- This part divides an upper dry-storage bay from the one below: floor to one, ceiling to the other. Gas must not pass between them.
- Datum: the bay's centreline and the deck's upper face.
- Left and right, partitions of 1.21 mm sheet stand 418.8 mm apart. They can flex slightly here.
- Front and back sheets, 1.52 and 1.21 mm thick, are 533.1 mm apart. Each has two slots, 20.5 × 1.46 mm, 150 mm either side of the centreline and 0.6 mm below the upper face.
- Cable mounts 28 mm wide are stuck underneath, centred 185 mm right of the centreline. The lower doorway begins 65 mm below the upper face.
- Load: 140 Pa of gas from one side, 31 N in all. Shelves hang on the partitions.
- We need 300 a year. They see nitrogen and dilute alcohol.

Two bays share this sheet, so it must locate itself between four others and leave seams that can be closed. It is 1.21 mm stainless 304, laser cut and folded twice.

- **Thickness.** Taken as a simple span between the partitions, the gas load gives 31 × 419 / 8 / 130 mm³ = 12 MPa. This sheet is ample.
- **Flanges.** Both long sides turn down 15 mm. They give a broad face to weld and seal against each partition, stiffen the edges and leave the upper bay's floor flat for wiping. They pass the cable mounts by 9 mm and end well above the doorway.
- **Width.** Over the folds it is 418.6 mm, 0.2 mm under the gap. Folding varies by more than a cut edge does, and the thin partitions give to take that up.
- **Tabs.** Two at each end, 20 mm wide and 1.21 mm long, set height and side position. They end flush in the back sheet and 0.3 mm short of the front sheet's face.

CAD program (build123d, mm):

```python
"""Deck."""

from build123d import *

T, BEND_R = 1.21, 1.6  # 18 gauge sheet and its inside bend radius
FOLD = T + BEND_R
TUBE = 25.4
PITCH = 420
DEPTH = 650
BACK_Y = 560  # inner back; tubes and wires rise behind it
JAMB_T = 1.52  # 16 gauge
BAY_D = BACK_Y - TUBE - JAMB_T
DECK_W, DECK_D = PITCH - T - 0.2, 15  # between their tabs the partitions give to the tolerance of its bends
TAB = 20
DECK_TABS = (-150, 150)


def folded(length, *outside):
    """A strip along x, folded to a line of (y, z) points on its outside."""
    with BuildPart() as strip:
        with BuildSketch(Plane.YZ):
            with BuildLine():
                FilletPolyline(*outside, radius=FOLD)
                offset(amount=T, side=Side.RIGHT)
            make_face()
        extrude(amount=length / 2, both=True)
    return strip.part


def channel(length, width, depth, lip=0):
    line = [(-width / 2, -depth), (-width / 2, 0), (width / 2, 0), (width / 2, -depth)]
    return folded(length, *([(lip - width / 2, -depth), *line, (width / 2 - lip, -depth)] if lip else line))


def tabbed(width, places):
    """Tabs on the front and back edges enter slots in the jamb and the inner back."""
    with BuildSketch() as outline:
        Rectangle(BAY_D, width)
        with Locations(*[(0, y) for y in places]):
            Rectangle(BAY_D + 2 * T, TAB)
    return outline.sketch


outline = tabbed(PITCH, DECK_TABS)
with BuildPart() as deck:
    add(channel(DEPTH, DECK_W, DECK_D))
    extrude(outline, amount=2 * DECK_D, both=True, mode=Mode.INTERSECT)

result = deck.part
```
